This part joins the turning hub of a robot arm's elbow to a cast link whose centre lies 112.8 mm away in the same plane, and carries 80 N m about the hub's axis and about 14 N m that tips it out of that plane. With angles taken from the line hub to link, anticlockwise as seen from the cover's side, the hub has a 37 mm spigot 2 mm high, and on a 48 mm circle eight M4 threads from 65.9° and a 3 mm pin at 43.4°; the link has a 54 mm opening, and on a 65 mm circle eight M4 threads from 22.5° and 3 mm pins at 0 and 180°. A wire harness runs from opening to opening under a splash-tight cover, fixed from the hidden side, that leaves 24 mm of height out to 32 mm from the line and 39.6 mm of half width at its skirt; 1,500 are made a year.

Both ends must lie true to each other, so I mill the plate from 6061-T6 and ream its pin holes.

Its base is 8 mm thick. Flat sheet would be strong enough about the hub's axis but soft against tipping. The cover leaves height, so a back stands up to 23 mm, 1 mm under it. Between the ends this makes the plate about ten times as stiff in bending as the base alone, even where pockets cut into the back. A 24 mm channel along the middle takes the harness, and a threaded hole in its floor takes a tie mount.

The back is cleared to a 57 mm circle round the hub's screws, and has 9 mm pockets for the 7 mm heads at the link. A groove in the edge, 3 mm wide and 1.1 mm deep, holds a foam cord against the cover's skirt. Two countersunk holes let the cover's screws in from behind.

CAD program (CadQuery, mm):

```python
"""Elbow plate."""

import math
import cadquery as cq

J2_Z = 267
J3_X, J3_Z = 53.5, J2_Z + 284.5
J4_X = J3_X + 77.5
ELBOW_HUB_Z = J3_Z - 82
LEAD_IN = 0.4
DOWEL_EASY = 3.02
PLATE_T, PLATE_INSET, BACK_T, BACK_INSET, CHANNEL_W, HEAD_ROOM = 8, 2.6, 23, 10, 24, 9
SEAL_Z = 4
SEAL_GROOVE_W = 3
SEAL_GROOVE = 1.1
COVER_SCREW_INSET = 14

# The medium joint's sizes
radius = 42
link_pcd = 48
screws = 8
output_pcd = 28
spigot_d = output_pcd + 9
flange_pcd = 2 * radius - 19
flange_bore = flange_pcd - 11
plate_bore = flange_bore - 6

PITCH = {3: 0.5}
CLEARANCE = {3: 3.4, 4: 4.5}
ELBOW_SPAN = math.hypot(J4_X - J3_X, ELBOW_HUB_Z - J3_Z)
HUB_ANGLE = math.degrees(math.atan2(J4_X - J3_X, J3_Z - ELBOW_HUB_Z))


def bolt_circle(pcd, count, start=0, x=0):
    """Places on a pitch circle."""
    angles = [math.radians(start + 360 * k / count) for k in range(count)]
    return [(x + pcd / 2 * math.cos(a), pcd / 2 * math.sin(a)) for a in angles]


def plate_outline(span, inset, z, height):
    width = 2 * (radius - inset)
    return cq.Workplane("XY", origin=(span / 2, 0, z)).slot2D(span + width, width).extrude(height)


span = ELBOW_SPAN

link_screws = bolt_circle(link_pcd, screws, HUB_ANGLE + 180 / screws)
link_dowel = bolt_circle(link_pcd, 1, HUB_ANGLE)
flange_screws = bolt_circle(flange_pcd, screws, 180 / screws, span)
flange_dowels = bolt_circle(flange_pcd, 2, 0, span)
cover_screws = [(span / 2, side * (radius - COVER_SCREW_INSET)) for side in (-1, 1)]

# Where the plate's back is cut away for screw heads, the outer dowel and the cover's bosses.
plate_reliefs = flange_screws + flange_dowels[:1] + cover_screws

groove_z = SEAL_Z - SEAL_GROOVE_W / 2
groove = plate_outline(span, PLATE_INSET, groove_z, SEAL_GROOVE_W).cut(
    plate_outline(span, PLATE_INSET + SEAL_GROOVE, groove_z, SEAL_GROOVE_W)
)

back_h = BACK_T - PLATE_T
plate_top = cq.Workplane("XY", origin=(0, 0, PLATE_T))
back = (
    plate_outline(span, BACK_INSET, PLATE_T, back_h)
    .cut(plate_top.circle((link_pcd + HEAD_ROOM) / 2).extrude(back_h))
    .cut(plate_top.center(span / 2, 0).rect(span, CHANNEL_W).extrude(back_h))
    .cut(plate_top.pushPoints(plate_reliefs).circle(HEAD_ROOM / 2).extrude(back_h))
)

plate = (
    plate_outline(span, PLATE_INSET, 0, PLATE_T)
    .cut(groove)
    .union(back)
    .copyWorkplane(cq.Workplane("XY", origin=(0, 0, BACK_T)))
    .pushPoints([(0, 0)])
    .hole(spigot_d)
    .pushPoints([(span, 0)])
    .hole(plate_bore)
)
plate = plate.faces("<Z").edges(cq.selectors.RadiusNthSelector(0)).chamfer(LEAD_IN)

# Holes from the cover's side: to the hub, to the cast link, and for the tie mount.
plate = (
    plate.copyWorkplane(cq.Workplane("XY", origin=(0, 0, PLATE_T)))
    .pushPoints(link_screws + flange_screws)
    .hole(CLEARANCE[4])
    .pushPoints(link_dowel + flange_dowels)
    .hole(DOWEL_EASY)
)

tap, tap_depth = 3, 4.8
drill_d = tap - PITCH[tap]
drill_depth = tap_depth + 3 * PITCH[tap]
tapped = (
    cq.Workplane("XZ", origin=(span / 2, 7, PLATE_T))
    .polyline([
        (0, 0),
        (tap / 2, 0),
        (tap / 2, -tap_depth),
        (drill_d / 2, -tap_depth),
        (drill_d / 2, -drill_depth),
        (0, -drill_depth - 0.3 * drill_d),
    ])
    .close()
    .revolve(360, (0, 0, 0), (0, 1, 0))
)
plate = plate.cut(tapped)

# Countersunk cover screws, from the underside
underside = cq.Workplane(cq.Plane(origin=(0, 0, 0), xDir=(1, 0, 0), normal=(0, 0, -1)))
plate = (
    plate.copyWorkplane(underside)
    .pushPoints(cover_screws)
    .cskHole(CLEARANCE[3], round(2.24 * 3 + 0.4, 2), 90)
)

result = plate
```
